A 1,400 kg machine stands on four hollow legs, each on a wedge leveller. This part closes a leg's lower end and passes the leg's load to the leveller.

- The leg is mild steel tube, 150 mm square with an 8 mm wall. Its bore is 134 mm square with 4 mm corners.
- Measured from the leg's axis, the leveller's flat top reaches 42 mm one way, 55 mm the other way and 56 mm to both sides, so the tube's walls miss it.
- An M16 stud on the axis rises 38 mm above that top. Its nut is 14.8 mm high, seats on this part and needs its full thread.
- Load: 7 kN, when the machine rocks on two legs.
- Dry indoor room; the joint to the leg is permanent.
- 100 a year.

The tube's walls stand outside the leveller, so this plate carries the whole leg in bending. I make it a 20 mm plate of S235, which welds to the leg. Even if one side took all 7 kN, 25 mm outside the leveller's edge, the stress is 7,000 × 25 / (131 × 20²/6) = 20 MPa. The stud sets the upper limit: 38 - 20 - 14.8 leaves 3.2 mm above the nut.

The plate is 131 mm square, which leaves 1.5 mm a side in the nominal bore. Rolled tube of this size may be 1.2 mm under width with walls 0.5 mm over, a bore of 150 - 1.2 - 2 × 8.5 = 131.8 mm, and a plate with only 0.2 mm a side, 133.6 mm square, is then 1.8 mm too wide to go in. The plate is centred in the bore for welding. Its corners are rounded to 16 mm: 6 mm would clear the 4 mm ones that the tube is drawn with, but not those of rolled tube, which with an 8 mm wall may be 24 mm outside, so 16 mm inside, and the plate would jam there. The weld runs along the four straight sides, 99 mm each. The 17.5 mm hole gives the stud room to find its place.

Laser cutting gives the outline without tooling; the hole is drilled. The plate is tumbled to break its edges, then welded in and powder coated together with the leg.

CAD program (CadQuery, mm):

```python
"""Leg plug."""

import cadquery as cq

CLEAR = {3: 3.4, 4: 4.5, 5: 5.5, 6: 6.6, 8: 9, 10: 11, 12: 13.5, 16: 17.5}
LEG_W = 150
LEG_WALL = 8
PLUG_T = 20
PLUG_PLAY = 3  # the bore of rolled tube may be 2.2 under its nominal size

side = LEG_W - 2 * LEG_WALL - PLUG_PLAY
result = (
    cq.Workplane("XY")
    .rect(side, side)
    .extrude(PLUG_T)
    .edges("|Z")
    .fillet(16)  # clears the inner corners of rolled tube
    .faces(">Z")
    .workplane()
    .hole(CLEAR[16])
)
```
